On a track tensioner, an M10 rod pushes a telescoping slide outward. This piece passes the push from rod to slide. Datum: the centre of the slide's top face, which is 25 mm wide.

The rod runs along the slide, 24 mm above the datum and 0.5 mm to one side. Two nuts, 18.5 mm across corners, grip the piece from both sides and hold the rod still. The thrust is 600 N. When the slide is pushed fully home, the piece also has to stop it against the end of the beam it runs in; the beam's roof lies just above the slide's top face and is 2 mm thick.

Guide teeth of the track pass 46 mm above the datum. Yearly need is 100, for machines that work in mud.

Thrust at 24 mm height bends the foot with 600 × 24 = 14,400 N·mm. Flat bar of 20 × 8 mm has a modulus of 213 mm³, so the stress is 68 MPa, which S355 carries with a wide margin.

A plain rectangle is enough, so the lug is sawn from that bar at 36 mm, with no cut outline. This leaves 10 mm to the teeth. The rod's centre is 12 mm below the top and 10 mm from each side, so both nuts seat on full faces.

The hole is 11 mm, drilled in a jig. The nuts do the holding, and the 1 mm of clearance lets the rod line up before they are tightened. A 0.5 mm chamfer leads the rod in.

The foot is fillet welded to the slide, and the full 20 mm width faces the beam as a stop. The weld bead touches first, about 2 mm early.

CAD program (FreeCAD, mm):

```python
"""Slide lug. The origin is on the slide's top face, straight below the rod, so 0.5 mm to the side of the datum; the rod enters at x = 0."""

import FreeCAD as App
import Part
from FreeCAD import Vector

WALL = 2
BEAM_H = 60
POST_T, POST_W, POST_LEAD_IN = 8, 20, 0.5  # the bar's thickness and width, and the chamfer of the hole
SLIDE_LUG_H = 36
ROD_HOLE = 11
ROD_RISE = 52  # above the beam's centre
SLIDE_LUG_HOLE = ROD_RISE - (BEAM_H / 2 - WALL)

hole_z = SLIDE_LUG_HOLE

lug = Part.makeBox(POST_T, POST_W, SLIDE_LUG_H, Vector(0, -POST_W / 2, 0))
hole = Part.makeCylinder(ROD_HOLE / 2, POST_T + 2, Vector(-1, 0, hole_z), Vector(1, 0, 0))
lead_in = Part.makeCone(ROD_HOLE / 2 + POST_LEAD_IN, ROD_HOLE / 2, POST_LEAD_IN, Vector(0, 0, hole_z), Vector(1, 0, 0))
lug = lug.cut(hole).cut(lead_in)

result = lug
Part.show(result)
```
